Design the hollow forearm of a painting robot, 645 mm between end faces. Measure x from the elbow-end face, on the centreline.

- x 0: motor plate, radius 124 with a 104 lobe 34 lower. Nine M8 and two 6 mm dowels on a 224 circle; the screws enter from the forearm's side. Counted from straight down, the screws stand in threes, 27° apart, round 60°, 180° and 300°, and the dowels at 73.5° to either side.
- x 645: wrist housing, 200 across, six M6 and two 6 mm dowels on a 184 circle. Counted from straight down, the screws stand every 60° from 30° on, and the dowels at 60° to either side.
- Three 15 mm shafts run through, one 80 below centre and two 65 out at 120° to it, with 26 mm sleeves at both ends.
- On top at x 235, 101 above centre: a cover 278 × 120 over a 230 × 72 opening, eight M6: three along each side, 95 apart and 49 from the centreline, and one at each end, on the centreline and 128 from the cover's middle. Paint valves hang 84 below it, 196 long and 60 wide.

Hoses share the space. Bending moment at the elbow end is 750 Nm. Keep it light. The inside is purged with air in a solvent booth. 150 a year.

The part is a closed tube with a different flange at each end and a flat land on top, so I cast it in one piece. A356 in sand gives the shape at low weight, and the core is held through both ends and the cover's opening.

The wall is 6 mm. The weakest section is the slim tube near x 485, with about 135,000 mm³ of modulus; at the opening the land's frame leaves more. Even the elbow end's full moment would give only 750,000 / 135,000 = 5.6 MPa there. Pouring sets the wall, not load.

The body is about 200 mm across at the ends and slimmer between them; the low shaft and its sleeves decide how far it can shrink underneath.

The elbow flange is 16 mm thick. Behind it a ring is faced so that the nine screw heads sit square. One dowel enters a hole and the other a slot pointing at it, so casting and plate need not match exactly in pitch. Both ends and the land are milled.

The core hollows the land from inside to an 8 mm lip and a 9 mm outer wall, with a 14 mm boss round each screw. A solid land would put two bars along the opening, 24 mm wide and 20 to 40 deep, beside a 6 mm wall. They would freeze last, so they could turn porous round the cover's screws, and the land would weigh nearly 0.4 kg more. The hollow runs right down into the tube, so no ledge is left under it.

The model, in CadQuery:

```python
"""Forearm. Here x counts from the elbow's axis, so the elbow-end face lies at x = 505; z is up."""

import math
import cadquery as cq

FOREARM = 1350  # elbow to wrist point
WRIST_MODULE, ROLL_TEETH, WRIST_PINION = 1.5, 90, 17
LAND = 24
LAND_T, LAND_WALL, LAND_BOSS = 8, 9, 14  # the cored land: its lip, the wall that carries it, and the boss round each screw
PLATE_X, MOTOR_PLATE_T, EGG, JOINT_PCD, JOINT_FLANGE = 490, 15, (124, 104, 34), 224, 16  # egg: radius, and radius and offset of its lobe
FOREARM_ROWS = ((512, -99, 99, -103, 99, 2), (600, -96, 96, -103, 96, 2), (820, -90, 90, -100, 90, 2), (990, -88, 88, -99, 84, 2), (1070, -90, 90, -101, 86, 2), (1140, -98, 98, -102, 98, 2))
FOREARM_WALL, BAY_X, BAY_LAND, BAY_WINDOW = 6, 740, 101, (230, 72, 20)
SLEEVE_D = 26
HOUSING_R, HOUSING_END, HOUSING_PCD, GUIDE_T = 100, 196, 184, 4
PITCH = {3: 0.5, 4: 0.7, 5: 0.8, 6: 1, 8: 1.25, 10: 1.5, 12: 1.75, 16: 2, 20: 2.5}
TAP_DRILL = {3: 2.5, 4: 3.3, 5: 4.2, 6: 5, 8: 6.8, 10: 8.5, 12: 10.2, 16: 14, 20: 17.5}
CLEARANCE = {3: 3.4, 4: 4.5, 5: 5.5, 6: 6.6, 8: 9, 10: 11, 12: 13.5, 16: 17.5, 20: 22}  # ISO 273 medium
DOWEL_SLOT = (8, 6.05, 2.5)  # length, width and corner radius, for an ISO 2338 dowel of 6
STOCK, DRAFT = 3, 1.05  # on sand castings


def sin(degrees):
    return math.sin(math.radians(degrees))


def cos(degrees):
    return math.cos(math.radians(degrees))


def tan(degrees):
    return math.tan(math.radians(degrees))


def polar(radius, degrees):
    return radius * cos(degrees), radius * sin(degrees)


def circle(pcd, count, start=0):
    return [polar(pcd / 2, start + 360 * k / count) for k in range(count)]


def row(pitch, count, y=0):
    return [((k - (count - 1) / 2) * pitch, y) for k in range(count)]


def oblong(width, height, radius, grow=0):
    return cq.Sketch().rect(width + 2 * grow, height + 2 * grow).vertices().fillet(radius + grow).reset()


def disc(plane, d, low, high, spot=(0, 0)):
    """A round bar from one height of a plane to another."""
    return cq.Workplane(plane).workplane(offset=low).pushPoints([spot]).circle(d / 2).extrude(high - low)


def drilled(plane, spots, d, depth):
    return cq.Workplane(plane).pushPoints(spots).circle(d / 2).extrude(-depth)


def tapped(plane, spots, screw, depth):
    return drilled(plane, spots, screw, depth).union(drilled(plane, spots, TAP_DRILL[screw], depth + 3 * PITCH[screw]))


def reamed(plane, spots, d, depth):
    return drilled(plane, spots, d, depth).union(drilled(plane, spots, d - 0.25, depth + 1))


def smooth(rows, count):
    """Rows at even steps, on curves that pass through the given ones and never overshoot them."""
    steps = [math.hypot(b[0] - a[0], max(abs(v - u) for u, v in zip(a[1:5], b[1:5]))) for a, b in zip(rows, rows[1:])]
    rates = [[(v - u) / h for u, v in zip(a, b)] for a, b, h in zip(rows, rows[1:], steps)]
    slopes = [rates[0], *([2 * p * q / (p + q) if p * q > 0 else 0 for p, q in zip(a, b)] for a, b in zip(rates, rates[1:])), rates[-1]]
    out = []
    for i in range(count):
        s, k = i * sum(steps) / (count - 1), 0
        while k < len(steps) - 1 and s > steps[k]:
            s, k = s - steps[k], k + 1
        t, h = s / steps[k], steps[k]
        out.append([(1 + 2 * t) * (1 - t) ** 2 * a + t * (1 - t) ** 2 * h * p + t * t * (3 - 2 * t) * b + t * t * (t - 1) * h * q
                    for a, b, p, q in zip(rows[k], rows[k + 1], slopes[k], slopes[k + 1])])
    return out


def spaced(line, count):
    """count + 1 points at even steps along a fine polyline."""
    run = [0]
    for a, b in zip(line, line[1:]):
        run.append(run[-1] + math.dist(a, b))
    points = []
    for k in range(count + 1):
        s = run[-1] * k / count
        i = min(sum(r <= s for r in run), len(line) - 1) - 1
        t = (s - run[i]) / (run[i + 1] - run[i])
        points.append(cq.Vector(*(a + (b - a) * t for a, b in zip(line[i], line[i + 1]))))
    return points


def section(x, y0, y1, z0, z1, fullness):
    """A casting's outline across x: widest at the parting, from which both halves lean in by the draft."""
    y, wide, edges = (y0 + y1) / 2, (y1 - y0) / 2, []
    for high in (z1, z0):
        lean = tan(1.5 * DRAFT) * abs(high)
        line = []
        for k in range(361):
            c, s = cos(k / 2), sin(k / 2)
            r = (abs(c) ** fullness + abs(s) ** fullness) ** (1 / fullness)
            c, s = c / r, s / r
            line.append((x, y + (wide - lean * s) * c, high * s))
        points = spaced(line, 12)
        ways = [cq.Vector(0, -lean, way * high).normalized() * (points[1] - points[0]).Length for way in (1, -1)]
        edges.append(cq.Edge.makeSpline(points, tangents=ways, parameters=list(range(13)), scale=False))
    return cq.Wire.assembleEdges(edges)


def hull(rows, wall=0):
    """A smooth body along x through rows (x, y0, y1, z0, z1, fullness); with a wall, the room inside it."""
    rows = smooth(rows, 24)
    near = [(rows[max(k - 1, 0)], rows[min(k + 1, len(rows) - 1)]) for k in range(len(rows))]
    rows = [(r[0], *(r[i] + wall * min(math.hypot(1, (b[i] - a[i]) / (b[0] - a[0])), 2) * (1 if i % 2 else -1) for i in range(1, 5)), r[5]) for r, (a, b) in zip(rows, near)]
    return cq.Workplane(obj=cq.Solid.makeLoft([section(*r) for r in rows]))


def egg(plane):
    """The outline of the joint between elbow housing and forearm: its lobe takes the roll axis's motor."""
    radius, lobe, offset = EGG
    angle = math.degrees(math.acos((radius - lobe) / offset))
    big, small = ([(x + r * cos(angle), side * r * sin(angle)) for side in (1, -1)] for x, r in ((0, radius), (offset, lobe)))
    return (
        cq.Workplane(plane)
        .moveTo(*big[0])
        .threePointArc((-radius, 0), big[1])
        .lineTo(*small[1])
        .threePointArc((offset + lobe, 0), small[0])
        .close()
    )


def flange(blank, x, way, thickness):
    """A flange that stands upright in the mould, with stock and draft on its back; way points from its face to its back."""
    ridge = thickness + STOCK - 1 + 125 * tan(DRAFT)
    edge = ridge - 250 * tan(DRAFT)
    wedge = (
        cq.Workplane("XZ")
        .polyline([(x, -250), (x + way * edge, -250), (x + way * ridge, 0), (x + way * edge, 250), (x, 250)])
        .close()
        .extrude(200, both=True)
    )
    return blank.extrude(-thickness - 10).intersect(wedge)


ROOT_X, TIP_X = PLATE_X + MOTOR_PLATE_T, FOREARM - HOUSING_END - GUIDE_T
ROOT = cq.Plane(origin=(ROOT_X, 0, 0), xDir=(0, 0, -1), normal=(-1, 0, 0))  # both faces look outward, and their x points down
TIP = cq.Plane(origin=(TIP_X, 0, 0), xDir=(0, 0, -1), normal=(1, 0, 0))
BAY = cq.Plane(origin=(BAY_X, 0, BAY_LAND), xDir=(1, 0, 0), normal=(0, 0, 1))
BAY_SPOTS = [
    *(spot for side in (1, -1) for spot in row((BAY_WINDOW[0] - 2 * BAY_WINDOW[2]) / 2, 3, side * (BAY_WINDOW[1] + LAND + 2) / 2)),
    *row(BAY_WINDOW[0] + LAND + 2, 2),
]
JOINT_SPOTS = [polar(JOINT_PCD / 2, gap + step) for gap in (60, 180, 300) for step in (-27, 0, 27)]
JOINT_DOWELS = [polar(JOINT_PCD / 2, bearing) for bearing in (73.5, 286.5)]
HOUSING_SPOTS, HOUSING_DOWELS = circle(HOUSING_PCD, 6, 30), [polar(HOUSING_PCD / 2, bearing) for bearing in (60, 300)]
BACK_FACE = (JOINT_PCD - 15, 6)  # the bolts' heads bear on a ring that is faced from behind


def forearm_outside():
    # The raised frame that a cover lies on
    low = 40
    foot = LAND + (BAY_LAND + STOCK - low) * tan(DRAFT)
    land = (
        cq.Workplane("XY", origin=(BAY_X, 0, low))
        .placeSketch(oblong(*BAY_WINDOW, foot))
        .extrude(BAY_LAND - low, taper=DRAFT)
    )
    return (
        hull(FOREARM_ROWS)
        .union(flange(egg(ROOT), ROOT_X, 1, JOINT_FLANGE))
        .union(flange(cq.Workplane(TIP).pushPoints([(2, 0)]).circle(HOUSING_R + 1), TIP_X, -1, 18))
        .union(land)
    )


def land_relief(low):
    """The part of a core that hollows that frame between its screws, so that it freezes with the walls round it; low lies inside the tube, so that no ledge is left."""
    room = (
        oblong(*BAY_WINDOW, LAND - LAND_WALL)
        .push(BAY_SPOTS)
        .circle(LAND_BOSS / 2, mode="s")
        .clean()
        .reset()
        .vertices()
        .filter(lambda v: min(math.dist((v.X, v.Y), spot) for spot in BAY_SPOTS) < LAND_BOSS)
        .fillet(3)
        .reset()
    )
    return (
        cq.Workplane("XY", origin=(BAY_X, 0, low))
        .placeSketch(room)
        .extrude(BAY_LAND - LAND_T - low)
        .faces(">Z")
        .edges()
        .fillet(2)
    )


def forearm_core():
    # Leaves a frame under the land for the cover's screws, and carries the core through the window
    frame = cq.Workplane("XY", origin=(BAY_X, 0, BAY_LAND - 17)).placeSketch(oblong(*BAY_WINDOW, LAND - 2)).extrude(22)
    window = cq.Workplane("XY", origin=(BAY_X, 0, 20)).placeSketch(oblong(*BAY_WINDOW)).extrude(BAY_LAND + 45 - 20)
    roll_shaft = WRIST_MODULE * (ROLL_TEETH + WRIST_PINION) / 2
    return (
        hull(FOREARM_ROWS, wall=FOREARM_WALL)
        .cut(disc(TIP, 400, -20, 0))
        .union(disc(ROOT, 2 * FOREARM_ROWS[0][2] - 14, -12, 45, (2, 0)))
        .union(disc(TIP, HOUSING_PCD - 20, -30, 45))
        .union(disc(TIP, SLEEVE_D + 5, -30, 45, (roll_shaft, 0)))
        .cut(frame)
        .union(window)
        .union(land_relief(60))
    )


part = forearm_outside().cut(forearm_core())

back_ring = (
    cq.Workplane(ROOT)
    .workplane(offset=-JOINT_FLANGE)
    .circle(150)
    .circle(BACK_FACE[0] / 2)
    .extrude(-BACK_FACE[1])
)
part = part.cut(back_ring)

# For two dowels that stand in another piece: a reamed hole takes the first, and a slot that points at it takes the second
dowel_slot = (
    cq.Workplane(ROOT)
    .center(*JOINT_DOWELS[0])
    .placeSketch(oblong(DOWEL_SLOT[1], DOWEL_SLOT[0], DOWEL_SLOT[2]))
    .extrude(-10)
)
part = (
    part.cut(drilled(ROOT, JOINT_SPOTS, CLEARANCE[8], JOINT_FLANGE + 5))
    .cut(reamed(ROOT, JOINT_DOWELS[1:], 6, 10))
    .cut(dowel_slot)
    .cut(tapped(BAY, BAY_SPOTS, 6, 10.5))
    .cut(tapped(TIP, HOUSING_SPOTS, 6, 13))
    .cut(reamed(TIP, HOUSING_DOWELS, 6, 10))
)

result = part
```
